Where a swing actuator pushes a loader's boom, its 20 mm thick eye sits between two steel cheeks 26 mm apart, and this part is the journal for the eye's self-lubricating bush, 32 mm in bore and 20 long. A 25 mm pin passes through cheeks and journal, and its nut draws the cheeks together. The joint rocks through about 12 degrees under 8.3 kN, with 15 kN when the actuator meets its end stop, and the eye needs a little height to spare as the boom sags; 120 are needed a year.

The joint should turn in the bush and nowhere else. So the sleeve is as long as the gap, 26 mm, and the nut clamps it between the cheeks. It then stands still with the pin, and the holes in the cheeks don't wear.

It is turned from C45 bar and blackened. The outside is 31.95 mm for the 32 mm bush, the bore 25.1 mm for the pin, which leaves a 3.4 mm wall. On the bush's 32 x 20 mm the end stop's 15 kN makes 23 MPa, a modest pressure for slow rocking.

The eye is 6 mm thinner than the sleeve is long, so it can ride 3 mm up or down when the boom sags. Edges are broken by 0.5 mm, so the sleeve enters the bush without scraping it.

The part in CadQuery (millimetres):

```python
"""Lug sleeve. The pin clamps it between the cheeks, and the tongue's bush runs on it."""

import cadquery as cq

TONGUE_T = 20
LUG_SLEEVE_D = 32
CHEEK_Z = TONGUE_T / 2 + 3  # room for the boom's sag
PIN_D = 25


def bush(bore, d, length, edge=0.5):
    """A plain ring with broken edges."""
    return (
        cq.Workplane("XY")
        .circle(d / 2)
        .circle(bore / 2)
        .extrude(length)
        .faces("|Z")
        .edges()
        .chamfer(edge)
    )


LUG_SLEEVE = (PIN_D + 0.1, LUG_SLEEVE_D - 0.05, 2 * CHEEK_Z)

result = bush(*LUG_SLEEVE)
```
